Three upright walls, 60,000 a year, form the ends and the middle of the control box on a toy excavator, and also hold the rear of its base 3 mm above the table. Measured forward from the base's rear edge, each wall meets a slot in the 2.5 mm base, 2.7 wide and 8 deep; a lid whose underside is 22 mm above the base, with a slot 7.92 x 2.7 centred at 13 mm; and a 2.5 mm cross wall, 22 mm high and centred at 24 mm, which is notched from below to half its height. The lid must pull off by hand, is 30 mm deep, and takes about half of a 15 N thumb push on a syringe, directed forward.

The push runs forward, in the plane of the wall, where a thin sheet is stiff. Laser-cut 2.5 mm plywood is therefore enough.

The lower end is a hook: an 8 mm neck fills the base's slot, and a foot 16 mm long reaches under the plate. The gap between foot and wall is 2.7 mm for the 2.5 mm base. One piece is thus both wall and rear foot, and it slides on from behind. The foot lies 0.1 mm below the base and the wall's lower edge 0.1 mm above it, which leaves the same 0.2 mm for scatter in the sheet's thickness as the slots do. With that edge right on the base, the gap would be 2.6 mm, and a 2.7 mm base would be 0.1 mm too thick to enter.

A notch 2.7 mm wide and 11.1 mm deep, open at the top, laps with the cross wall. The lid's tab is 8 mm long in a 7.92 mm slot, tight enough to hold dry and still pull off.

The model, in build123d:

```python
"""Box wall. End wall or divider. It hooks round the base's rear edge and is the rear foot too."""

from build123d import *

T = 2.5  # plywood, all wooden pieces
PLAY = 0.2  # of a tab across its slot, for the sheet's thickness scatters
SLOT = T + PLAY
LEAD_IN = 0.5  # radius at a tab's tip
SMALL_R = 1
FOOT_H = 3
BASE_TOP = FOOT_H + T
BOX_D, BOX_H, BOX_TAB = 30, 22, 8
WALL_TAB_Y = 13
WALL_NECK, WALL_FOOT_L = 8, 16  # the hook round the base's edge
BARREL_WALL_Y = 24

with BuildPart() as wall:
    with BuildSketch() as outline:
        Rectangle(WALL_FOOT_L, FOOT_H - PLAY / 2, align=Align.MIN)
        fillet(outline.vertices().group_by(Axis.Y)[0], SMALL_R)
        with Locations((0, FOOT_H - PLAY / 2)):
            Rectangle(WALL_NECK, SLOT, align=Align.MIN)
        with Locations((0, BASE_TOP + PLAY / 2)):  # the hook's gap is as wide as a slot
            Rectangle(BOX_D, BOX_H - PLAY / 2, align=Align.MIN)
        with Locations((WALL_TAB_Y, BASE_TOP + BOX_H)):
            RectangleRounded(BOX_TAB, 2 * T, LEAD_IN)
        with Locations((BARREL_WALL_Y, BASE_TOP + BOX_H)):  # half lap
            Rectangle(SLOT, BOX_H + PLAY, mode=Mode.SUBTRACT)
    extrude(amount=T)

result = wall.part
```
